We need the fixed body of a five-pin lock cylinder, 200,000 a year. Depths run back from the finished front face; x and y are from its centre.

- Plug: 12.64 mm diameter, axis at y = -6.3. Its flange, 13.8 across, fills the first 1.8 mm of depth. A 15.5 mm nut faces the body's rear at depth 25.6, and the plug needs 0.1 end play.
- Pins: 2.9 mm, in 3.0 mm plug bores at depths 6.3, 10.1, 13.9, 17.7 and 21.5. Their springs end at y = 12.5 under a strip 4 x 0.5 x 21.8, which must be held down.
- Front cap: 0.5 sheet, 33.4 outside, 3.5 deep, to be gripped from behind.
- Support: a floor at depth 3.5, 2.8 thick, which carries the head out to radius 16. Its opening follows the body's outline, 0.2 clear all round.
- Two M5 screws come from the rear at (±11.75, -3), pulling 1 kN each. Depending on the door, their tips stop at depth 15 to 25.

Nothing may reach past depth 36. Damp air, no seals.

Barrel, pin tower and screw bosses in one piece call for a zinc die casting with about 0.8 degrees of draft. Only the fits are machined: a 12.7 mm plug bore, five pin bores and two threads.

The barrel ends at depth 25.5, which leaves the plug its 0.1 mm. The pin bores are 3.1 mm, so they cover the plug's 3.0 mm bores at both ends of that play.

The bosses run on to depth 32, so the shortest reach still gives 7 mm of screw. With half of that cylinder counted as metal, 1 kN gives about 18 MPa. The thread is 12 mm long. Beyond it the screw runs into an open trough 14.5 mm long, which also lets the tap's chips out. The troughs open the same way as the strip's channel, so one slide forms both.

Two ribs beside the channel are staked over the strip. The model shows them staked; they are cast straight, 4.2 mm apart and up to y = 14, so that the slide, the drill, the pins and the strip pass between them. Four bevels behind the 32.4 mm head give the cap's rim something to grip.

The model, in FreeCAD:

```python
"""Cylinder body, with its ribs staked.

The origin is the centre of the finished front face and z runs outward, so a depth is -z.
"""

from math import acos, asin, atan2, cos, pi, radians, sin, sqrt, tan

import FreeCAD as App
import Part
from FreeCAD import Vector

DROP = 6.3  # the plug's axis lies this far below the centre
SCREW_D = 5
SCREW_HOLE = 5.5
SCREWS = [(side * 23.5 / 2, -3) for side in (-1, 1)]
PLAY = 0.2  # between stamped or cast faces that run on each other
TRIM_T = 0.5
CAP_D = 33.4
CAP_EDGE = 0.8
FLANGE_D = 13.8
HEAD_H, CRIMP, BODY_L, BARREL_D, BORE, DRAFT = 3.5, 0.6, 25.5, 16.5, 12.7, 0.8
BOSS_D, BOSS_L, WEB_W, TAP_L, TROUGH_L = 8, 32, 5, 12, 14.5
TOWER_W, SEAT_Y, RIB_H, COVER_W, COVER_T = 6.4, 12.5, 1.5, 4, 0.5
FLANGE_H = 1.8
END_PLAY = 0.1
PIN_BORE = 3
TOWER_BORE = PIN_BORE + END_PLAY  # covers the plug's bore whether the key pushes the plug in or pulls it out
PIN_PLACES = [6.3 + 3.8 * k for k in range(5)]


def polar(centre, radius, angle):
    return centre + Vector(radius * cos(angle), radius * sin(angle), 0)


def arc_points(centre, radius, start, end):
    return [polar(centre, radius, angle) for angle in (start, (start + end) / 2, end)]


def body_section(inset=0):
    """Barrel, pin tower and screw bosses"""
    tower_h = SEAT_Y + RIB_H + 0.4 - inset
    tower_x = TOWER_W / 2 - inset
    barrel, boss = Vector(0, -DROP, 0), Vector(SCREWS[1][0], SCREWS[1][1], 0)
    web = atan2(boss.y - barrel.y, boss.x - barrel.x)

    # the inner corners are rounded about centres that stay put whatever the inset
    fillet = 0.5
    barrel_r, boss_r = BARREL_D / 2 + fillet, BOSS_D / 2 + fillet
    at_tower = acos((TOWER_W / 2 + fillet) / barrel_r)
    at_barrel = asin((WEB_W / 2 + fillet) / barrel_r)
    at_boss = asin((WEB_W / 2 + fillet) / boss_r)
    low, high = web - at_barrel, web + at_barrel
    r = fillet + inset

    right = [
        arc_points(polar(barrel, barrel_r, low), r, low + pi, web + pi / 2),
        arc_points(polar(boss, boss_r, web + pi + at_boss), r, web + pi / 2, web + at_boss),
        arc_points(boss, BOSS_D / 2 - inset, web - pi + at_boss, web + pi - at_boss),
        arc_points(polar(boss, boss_r, web + pi - at_boss), r, web - at_boss, web - pi / 2),
        arc_points(polar(barrel, barrel_r, high), r, web - pi / 2, high - pi),
        arc_points(barrel, BARREL_D / 2 - inset, high, at_tower),
        arc_points(polar(barrel, barrel_r, at_tower), r, at_tower + pi, pi),
        [Vector(tower_x, tower_h, 0)],
    ]
    left = [[Vector(-p.x, p.y, 0) for p in reversed(points)] for points in reversed(right)]
    bottom = arc_points(barrel, BARREL_D / 2 - inset, pi - low, 2 * pi + low)

    outline = right + left + [bottom]
    edges = []
    for before, points in zip(outline[-1:] + outline, outline):
        if (points[0] - before[-1]).Length > 1e-6:
            edges.append(Part.LineSegment(before[-1], points[0]).toShape())
        if len(points) == 3:
            edges.append(Part.Arc(*points).toShape())
    return Part.Wire(edges)


def cylinder_head(inset):
    """The head in the cap. The cap's rim is crimped onto four bevels at the rear"""
    r = CAP_D / 2 - inset
    edge = CAP_EDGE - inset
    squares = []
    for z, half in ((-HEAD_H, r - CRIMP), (0, r - CRIMP + HEAD_H * tan(radians(25)))):
        d = half * sqrt(2)
        squares.append(Part.makePolygon([
            Vector(d, 0, z), Vector(0, d, z), Vector(-d, 0, z), Vector(0, -d, z), Vector(d, 0, z),
        ]))
    bevels = Part.makeLoft(squares, True, True)
    head = Part.makeCylinder(r, HEAD_H - inset, Vector(0, 0, -HEAD_H))
    head = head.makeFillet(edge, [e for e in head.Edges if e.BoundBox.ZMin > -HEAD_H / 2])
    return head.common(bevels)


def trough(height=BOSS_D):
    """Beyond its thread, a through screw runs on in an open trough, through which the tap's chips leave too"""
    spread = 2 * height * tan(radians(2))
    floor = -SCREW_HOLE / 2
    middle = TROUGH_L / 2
    rectangles = []
    for y, extra in ((floor, 0), (floor + height, spread)):
        x, z = (SCREW_HOLE + extra) / 2, (TROUGH_L + extra) / 2
        rectangles.append(Part.makePolygon([
            Vector(-x, y, middle - z),
            Vector(x, y, middle - z),
            Vector(x, y, middle + z),
            Vector(-x, y, middle + z),
            Vector(-x, y, middle - z),
        ]))
    solid = Part.makeLoft(rectangles, True, True)
    long_edges = [
        e for e in solid.Edges
        if e.BoundBox.YMax < floor + 0.1 and e.BoundBox.ZLength > TROUGH_L / 2
    ]
    solid = solid.makeFillet(SCREW_D / 2, long_edges)
    end_edges = [
        e for e in solid.Edges
        if e.CenterOfMass.y < height - SCREW_D and abs(e.CenterOfMass.z - middle) > TROUGH_L / 4
    ]
    return solid.makeFillet(0.4, end_edges)


channel, lip, over = (COVER_W + PLAY) / 2, SEAT_Y + COVER_T, 0.6

shaft = Part.makeLoft(
    [
        body_section().translated(Vector(0, 0, -HEAD_H)),
        body_section((BODY_L - HEAD_H) * tan(radians(DRAFT))).translated(Vector(0, 0, -BODY_L)),
    ],
    True,
    True,
)
body = cylinder_head(TRIM_T).fuse(shaft)
rear = next(face for face in body.Faces if abs(face.CenterOfMass.z + HEAD_H) < 1e-5)
inner_wires = [wire for wire in rear.Wires if not wire.isSame(rear.OuterWire)]
body = body.makeFillet(0.3, [edge for wire in inner_wires for edge in wire.Edges])

boss_radii = [BOSS_D / 2 - (z - HEAD_H) * tan(radians(DRAFT)) for z in (BOSS_L, BODY_L)]
boss = Part.makeCone(*boss_radii, BOSS_L - BODY_L, Vector(*SCREWS[0], -BOSS_L))
body = body.fuse(boss).fuse(boss.mirror(Vector(0, 0, 0), Vector(1, 0, 0)))

# channel for the spring cover, between two ribs, drawn as staked over it; they are cast straight, RIB_H high
half = [
    (channel, SEAT_Y),
    (channel, lip),
    (channel - over, lip),
    (channel - over, lip + over),
    (TOWER_W, lip + over),
    (TOWER_W, CAP_D),
]
outline = half + [(-x, y) for x, y in reversed(half)] + half[:1]
cover_channel = Part.Face(Part.makePolygon([Vector(x, y, -HEAD_H) for x, y in outline]))
body = body.cut(cover_channel.extrude(Vector(0, 0, -BODY_L)))

body = body.cut(Part.makeCylinder(FLANGE_D / 2 + PLAY, FLANGE_H, Vector(0, -DROP, -FLANGE_H)))
for x, y in SCREWS:
    body = body.cut(trough().translated(Vector(x, y, TAP_L - BOSS_L)))

bore = Part.makeCylinder(BORE / 2, BOSS_L, Vector(0, -DROP, -BOSS_L))
threads = [Part.makeCylinder(SCREW_D / 2, TAP_L + 1, Vector(x, y, -BOSS_L)) for x, y in SCREWS]
pin_bores = [
    Part.makeCylinder(TOWER_BORE / 2, SEAT_Y + DROP, Vector(0, SEAT_Y, END_PLAY / 2 - z), Vector(0, -1, 0))
    for z in PIN_PLACES
]
body = body.cut(bore).cut(threads).cut(pin_bores)

result = body
Part.show(result)
```
